- Keeps brass chips off a slide and its belt drive, and carries the hinge of a clear guard.
- Datum: x from the slide's middle, y backward, z up from the bench.
- Slide bed: sides at x ±52, with M4 threads at y -30 and 42, z 132. Above z 135.5 the sides are set back 0.5 mm, for the draft of the shield's pads.
- Belt drive: reaches forward to y -82 and down to z 98.
- A table sweeps through the top: x ±47, y -57 to 78, up to z 170.
- Through a tunnel in the table runs a fixed steel cover, which keeps chips off the slide's screw and rollers: x ±40, front face at y -63, top at z 165. It stands in the shield's opening.
- Guard: turns on a 4 mm pin, 50 mm long, at y -91, z 145. Its ears take x 11.7 to 15.9 and 20 to 24.2 on each side. Shut, it rests at z 166.5 and is held by magnets near x ±51, y -46: two in the guard, and two of 8 x 4 x 4 mm glued under the shield's top.
- Below lies a chip tray, floor at z 95, stepping up to z 113 behind y 2; further than 50 mm left of its middle it steps up only behind y 30. The shield passes over it, 30 mm either way in x.
- Between tray and slide a thin dust cover moves with the slide: x ±72, y 3 to 68, top at z 116.
- Hands knock it whenever keys are changed.
- 1,500 a year.

The shape is a hood: closed in front, open at the back, with a wide opening in its top for the table. At 1,500 a year it is moulded in ABS with 2.5 mm walls.

The opening is 96 mm wide and leaves 1 mm on each side of the table. Its front lip lies at y -63.5, 6.5 mm ahead of the table's furthest point and 0.5 mm ahead of the fixed cover. Beside that cover 8 mm stay open on each side wherever the table isn't. The shield can't close them, as the table sweeps there: chips fall on the bed's sides and outer rails, and must be brushed off whenever the tray is emptied, before they creep to the rollers. The front wall slopes past the drive with 2.1 mm to spare at the top of the upper pulley.

The lower rim follows the tray. It hangs at z 98 in front, 3 mm over the floor, and steps up to z 117 to clear the raised part by 4 mm and the dust cover by 1 mm. On the left, where the tray stays low to y 30, only the dust cover roofs the gap under the rim.

Pads inside the walls meet the bed at the four M4 screws, so tightening doesn't bend the sides inward.

Four lugs hold the hinge pin, in two pairs with one of the guard's ears inside each. Their holes are 3.9 mm, so the pin stays put and the guard turns on it. Shallow grooves, 0.7 mm deep, decorate front and flanks.

A sharp inside corner would bear about three times the stress of the plain wall, and knocks would start cracks there. So the notch in each flank where the rim steps up, and the inside corners from flank to front and top, have a radius of 1.25 mm: half the wall, which brings the stress down to about 1.5 times. Beside each magnet that radius is cut back to 0.4 mm over a length of 9 mm, as it would hold the magnet off the top. The lugs' sides and the pads run into the walls with 0.6 mm, and the pads taper out below. The lugs' tops meet the front at a flat angle and need no radius. The outer edges along the flanks are rounded to 0.5 mm for the hands.

The part in FreeCAD (millimetres):

```python
"""Motor shield."""

import math
import FreeCAD as App
import Part
from FreeCAD import Vector

WALL = 2.5
COVE, RIB_ROOT, EDGE = WALL / 2, 0.6, 0.5  # radii of inside corners, of the roots of lugs and pads, and of outer edges
DRAFT = 1
CLEAR = {3: 3.4, 4: 4.5, 5: 5.5, 6: 6.6}
BED_HALF = 52
SHIELD_HALF, SHIELD_TOP, SHIELD_LOW, SHIELD_STEP, SHIELD_OPENING, SHIELD_LIP = 55.5, 166.5, 98, 117, 48, -63.5
SHIELD = [(-88.5, SHIELD_LOW - 10), (-86.5, 146, 14), (-56, SHIELD_TOP, 20), (75, SHIELD_TOP), (76, SHIELD_LOW - 10)]
SHIELD_BACK, SHIELD_SCREWS, SHIELD_SEAT, RIB_PITCH = 50, [(-30, 132), (42, 132)], 135.5, 6.5
HINGE_Y = -91
HINGE_Z = 145
LUG = 4.5
LUGS = [-17.5, -10, 10, 17.5]
EAR_X = 20
HINGE_D = 4


def across(axis, at, x, y):
    """A point on the plane square to an axis: outlines on it read (y, z), (x, z) or (x, y)."""
    return {"X": Vector(at, x, y), "Y": Vector(x, at, y), "Z": Vector(x, y, at)}[axis]


def outline(axis, at, corners):
    """A closed wire through corners (x, y) or (x, y, radius)."""
    points, bends, edges = [across(axis, at, c[0], c[1]) for c in corners], [], []
    for k, (corner, p) in enumerate(zip(corners, points)):
        a, b = (points[k - 1] - p).normalize(), (points[(k + 1) % len(points)] - p).normalize()
        radius, half = sum(corner[2:]), a.getAngle(b) / 2
        leg = radius / math.tan(half)
        middle = p + (a + b).normalize() * (radius / math.sin(half) - radius) if radius else None
        bends.append((p + a * leg, middle, p + b * leg))
    for (start, middle, end), following in zip(bends, bends[1:] + bends[:1]):
        if middle is not None:
            edges.append(Part.Arc(start, middle, end).toShape())
        edges.append(Part.LineSegment(end, following[0]).toShape())
    return Part.Wire(edges)


def inset(corners, by):
    """The same outline with every side moved inward."""
    points, moved = [Vector(c[0], c[1], 0) for c in corners], []
    turn = math.copysign(1, sum(a.cross(b).z for a, b in zip(points, points[1:] + points[:1])))
    for k, (corner, p) in enumerate(zip(corners, points)):
        a, b = (p - points[k - 1]).normalize(), (points[(k + 1) % len(points)] - p).normalize()
        q = p + Vector(-a.y - b.y, a.x + b.x, 0) * (turn * by / (1 + a.dot(b)))
        moved.append((q.x, q.y, *(max(r - by * math.copysign(1, turn * a.cross(b).z), 0.3) for r in corner[2:])))
    return moved


def both(half):
    """A whole outline from its right half."""
    return [*half, *((-c[0], *c[1:]) for c in reversed(half) if c[0])]


def oblong(a0, a1, b0, b1, *radius):
    return [(a0, b0, *radius), (a1, b0, *radius), (a1, b1, *radius), (a0, b1, *radius)]


def stack(axis, *levels):
    """A ruled loft through levels (place on the axis, outline)."""
    return Part.makeLoft([outline(axis, at, corners) for at, corners in levels], True, True)


def rise(length, draft=DRAFT):
    return abs(length) * math.tan(math.radians(draft))


def prism(axis, start, end, corners, draft=0):
    """An outline drawn along an axis; with draft it narrows toward its end."""
    if draft:
        return stack(axis, (start, corners), (end, inset(corners, rise(end - start, draft))))
    return Part.Face(outline(axis, start, corners)).extrude(across(axis, end - start, 0, 0))


def drills(at, spots, d, depth):
    """Cylinders inward from x = -at and x = at, at places (y, z)."""
    return [Part.makeCylinder(d / 2, depth, Vector(s * at, y, z), Vector(-s, 0, 0)) for s in (-1, 1) for y, z in spots]


def shield_form(w, radius=0):
    """The hood's outer shape, shrunk by w; the radius rounds its edges from flank to front and top."""
    form = prism("X", -70, 70, inset(SHIELD, w))
    form = form.common(prism("Y", -100, 90, both([(SHIELD_HALF - w + rise(SHIELD_TOP - 70, 0.6), 70), (SHIELD_HALF - w, SHIELD_TOP + 1)])))
    if radius:
        centres = [(e, e.CenterOfMass) for e in form.Edges]
        form = form.makeFillet(radius, [e for e, c in centres if abs(c.x) > 50 and c.y < 60 and c.z > 100])
    return form


def shield_floor():
    """All below the shield's rim, and behind its open end."""
    return prism("X", -110, 110, [(-140, 50), (-140, SHIELD_LOW), (-3, SHIELD_LOW), (0, SHIELD_STEP, COVE), (SHIELD_BACK - 2, SHIELD_STEP), (SHIELD_BACK + 1, SHIELD_TOP + 0.1), (110, SHIELD_TOP + 0.1), (110, 50)])


def shield_opening():
    return prism("Z", SHIELD_TOP + 1, SHIELD_TOP - 9, oblong(-SHIELD_OPENING - 0.2, SHIELD_OPENING + 0.2, SHIELD_LIP - 0.2, 60, 3), DRAFT)


def magnet_edges():
    """Room for the magnets' outer edges in the rounding under the top."""
    high = SHIELD_TOP - WALL + 0.05
    return [prism("Y", -50.5, -41.5, [(s * 51, 158), (s * 53, 158), (s * 53, high, 0.4), (s * 51, high)]) for s in (-1, 1)]


def shield_pad(s, y, z):
    """A pad round the screw at (y, z), with rounded roots: it tapers out of the flank below, and widens into the top in three facets."""
    under, levels = SHIELD_TOP - WALL + 0.02, []
    flare = [(under - RIB_ROOT * (1 - math.sin(a)), 0, RIB_ROOT * (1 - math.cos(a))) for a in (0, math.pi / 6, math.pi / 3, math.pi / 2)]
    for h, sunk, more in [(z - 8, 1.5, 0), (z - 5, 0, 0), *flare, (SHIELD_TOP - 1, 0, RIB_ROOT)]:
        foot = SHIELD_HALF - WALL + rise(SHIELD_TOP + 1 - h, 0.6) + 0.03 + sunk  # just inside the flank, so that the rounding joins it cleanly
        face = BED_HALF + rise(SHIELD_TOP - h, 0.7) - rise(SHIELD_TOP - SHIELD_SEAT, 0.7) + sunk - more
        half = 4 + rise(h - z + 5) + more
        side = [(foot + 0.5, half + 1), (foot, half + 1), (foot, half, RIB_ROOT), (face, half)]
        levels.append((h, [(s * a, y + b, *r) for a, b, *r in side + [(a, -b, *r) for a, b, *r in reversed(side)]]))
    return stack("Z", *levels)


lug = [(HINGE_Y - LUG - 1, SHIELD_LOW), (HINGE_Y - LUG, HINGE_Z + LUG, LUG - 0.1), (HINGE_Y + 13, HINGE_Z + LUG), (HINGE_Y + 13, SHIELD_LOW)]
lines = [side * k * RIB_PITCH for side in (-1, 1) for k in (0.5, 3.5, 4.5, 5.5, 6.5, 7.5)]
flanks = [y for y in (SHIELD_SCREWS[0][0] + k * RIB_PITCH for k in range(-3, 13)) if all(abs(y - screw_y) > 6 for screw_y, _ in SHIELD_SCREWS)]

grooves = [prism("Y", -100, SHIELD_LIP - 2, [(x - 1.7, 200), (x + 1.7, 200), (x + 0.5, 80), (x - 0.5, 80)]) for x in lines]
grooves += [prism("X", -70, 70, [(y - 1.7, 200), (y + 1.7, 200), (y + 0.5, 80), (y - 0.5, 80)]) for y in flanks]
grooves = Part.makeCompound(grooves).cut(shield_form(0.7))

# with a piece of the front, 0.03 under its face, so that their rounded roots join it cleanly
lugs = shield_form(0.03).fuse([prism("Y", -110, -60, [(x - 1.8, 86), (x + 1.8, 86), (x + 1.2, 155), (x - 1.2, 155)]) for x in LUGS])
lugs = lugs.common(prism("X", -25, 25, lug)).removeSplitter()
# the roots run up the front, between the block's sides and behind the lugs' own front edges
roots = [e for e in lugs.Edges if e.BoundBox.ZLength > 5 and abs(e.CenterOfMass.x) < 24 and e.CenterOfMass.y > -90]
lugs = lugs.makeFillet(RIB_ROOT, roots)

shield = shield_form(0, EDGE).fuse(lugs).removeSplitter()
shield = shield.cut(grooves)
shield = shield.cut([shield_form(WALL, COVE), shield_floor(), shield_opening()])
shield = shield.cut(magnet_edges())
shield = shield.fuse([shield_pad(s, y, z) for s in (-1, 1) for y, z in SHIELD_SCREWS]).removeSplitter()
shield = shield.cut(drills(SHIELD_HALF + 1, SHIELD_SCREWS, CLEAR[4], 6))
shield = shield.cut(drills(EAR_X - 1, [(HINGE_Y, HINGE_Z)], HINGE_D - 0.1, 12))

result = shield
Part.show(result)
```
